- A sheet-metal box of up to 50 kg is screwed to the side of a steel frame member, but screw heads are in the way. This part gives the box wall a flat seat.
- Measured from the middle of the member; heights above the floor.
- Member: flat face from height 27 to 127. M12 hexagon heads, 7.5 high and 20.8 over corners, stand at x = ±126.5, heights 53 and 101.
- Box screws: M8 at x = ±188 and ±218, height 116; and at x = ±285, height 45.
- Lead openings at x = ±75, height 55: bushes or grommets stand out of the box wall there, up to 31 mm across and 6.5 mm long.
- The box wall covers x = ±400, heights 24 to 136.
- 80 pieces yearly, kept light.

The tallest obstacle is the 7.5 mm screw head, so the plate is 8 mm thick and the heads disappear in four 26 mm holes. The same thickness hides the lead bushes, in two 32 mm holes.

The plate is 600 mm long and reaches 15 mm beyond the outermost box screws. It runs from height 32 to 134, so it backs the wall at both rows of screws and stays hidden behind it. Six 9 mm holes pass the M8 screws.

It is only squeezed between wall and frame, so strength doesn't decide the material. Aluminium 6061-T6 weighs about 1.3 kg before the holes are cut, where steel would weigh 3.8. Every feature goes straight through, so the laser cuts the whole part from plate. The edges are broken by 0.3 mm, the corners are rounded to 2 mm, and the plate is anodised.

CAD program (CadQuery, mm):

```python
"""Box spacer. It lies flat: x runs from the middle of the member, y is the height above the floor, and z = 0 lies on the member."""

import cadquery as cq

EDGE_BREAK = 0.3  # brushed on to the edges of the outline, which a hand meets; the holes stay as cut
CLEAR = {3: 3.4, 4: 4.5, 5: 5.5, 6: 6.6, 8: 9, 10: 11, 12: 13.5}  # ISO 273 clearance holes
FRAME_Z0, FRAME_Z1 = 27, 127
WEB_X, WEB_T = 114, 25
CONDUIT_X, CONDUIT_Z = 75, 55
CONDUITS = [(-CONDUIT_X, CONDUIT_Z), (CONDUIT_X, CONDUIT_Z)]
DOWEL_Z = (FRAME_Z0 + FRAME_Z1) / 2
RAIL_HEAD_ROOM = 26
RAIL_DOWELS = [(s * (WEB_X + WEB_T / 2), DOWEL_Z) for s in (-1, 1)]
RAIL_SCREWS = [(x, z + s * 24) for x, z in RAIL_DOWELS for s in (-1, 1)]
THIN = 2  # radius of the plate's corners
BOX_SPACER_L, BOX_SPACER_T, BOX_SPACER_Z = 600, 8, (32, 134)
LIFT_X = 203
LIFT_SCREW_X, LIFT_SCREW_Z = 15, 116
LIFT_SCREWS = [(s * LIFT_X + k * LIFT_SCREW_X, LIFT_SCREW_Z) for s in (-1, 1) for k in (-1, 1)]
FOOT_SCREWS = [(-285, 45), (285, 45)]
BOX_HOLES = LIFT_SCREWS + FOOT_SCREWS
GROMMET_D = 31

result = (
    cq.Workplane("XY")
    .center(0, sum(BOX_SPACER_Z) / 2)
    .rect(BOX_SPACER_L, BOX_SPACER_Z[1] - BOX_SPACER_Z[0])
    .extrude(BOX_SPACER_T)
    .edges("|Z")
    .fillet(THIN)
    .faces("<Z or >Z")
    .edges()
    .chamfer(EDGE_BREAK)
    .faces(">Z")
    .workplane(origin=(0, 0, 0))
    .pushPoints(BOX_HOLES)
    .hole(CLEAR[8])
    .pushPoints(CONDUITS)
    .hole(GROMMET_D + 1)
    .pushPoints(RAIL_SCREWS)
    .hole(RAIL_HEAD_ROOM)
)
```
